Each arm of a drone has a position lamp that must be seen from below and from one side. Two white LEDs shine down from a board 18 x 6.8 x 0.8 mm inside the hollow arm, which is 9 mm wide within and 11.4 mm outside. Measure heights from the arm's lower edge: the floor is a separate cover, 1.1 mm thick and 8.74 mm wide, which goes in from below with lens and board on it. It has a window 10.9 x 4.2 mm on the centre line, and the side wall has a notch 10.7 mm long and 1.75 mm high, open downward. Motor wires pass 4.4 mm up, so lens and board must stay under them. One part should light both openings, close them against dirt and carry the board. With four to a craft, that makes 120,000 a year.

Two openings and one pair of LEDs suggest a single light guide. I mould it in white polycarbonate, which spreads the light and resists knocks at the arm's lower edge.

A plate 18 mm long and 1.2 mm thick lies on the floor. From it a window of 10.5 x 3.8 mm fills the opening below, flush with the outside. A second block of the same length reaches through the side wall and ends 0.05 mm inside its outer face. Both are 0.2 to 0.4 mm shorter than their openings.

At each end a ledge rises to 3.4 mm and carries the board, so the LEDs hang in a 1.1 mm gap over the plate. With the board on top the stack ends at 4.2 mm, just under the wires. The gate sits at the plate's end, away from both visible faces.

CAD program (CadQuery, mm):

```python
"""Lamp lens. Shines down through the cover and sideways through the arm's wall; the lamp board lies on its two ledges."""

import cadquery as cq

SIDES = (-1, 1)
THIN = 1.1  # the arm's cover, on which the plate lies
ROOT = 5.7
ARM_WALL = 1.2
LENS_L = 10.5
LENS_H = 1.7
LAMP_BOARD = (-9, 9, 3.4, 0.8)


def block(x0, x1, y0, y1, z0, z1):
    return cq.Workplane("XY", origin=(min(x0, x1), min(y0, y1), min(z0, z1))).box(
        abs(x1 - x0), abs(y1 - y0), abs(z1 - z0), centered=False
    )


LENS_TOP = 3.4

lens = (
    block(LAMP_BOARD[0], LAMP_BOARD[1], -ROOT + ARM_WALL + 0.25, LAMP_BOARD[2], THIN, THIN + 1.2)
    .edges("|Z")
    .fillet(0.5)
)
lens = lens.union(block(-LENS_L / 2, LENS_L / 2, -1.9, 1.9, 0, THIN).edges("|Z").fillet(0.9))
lens = lens.union(block(-LENS_L / 2, LENS_L / 2, -ROOT + 0.05, -ROOT + ARM_WALL + 0.1, 0, LENS_H))
lens = lens.union(block(-LENS_L / 2, LENS_L / 2, -ROOT + 1, -ROOT + 2, THIN, LENS_H))
for s in SIDES:
    lens = lens.union(
        block(s * LAMP_BOARD[1], s * (LAMP_BOARD[1] - 1.2), -LAMP_BOARD[2] + 0.5, LAMP_BOARD[2] - 0.5, THIN + 1, LENS_TOP)
    )

result = lens
```
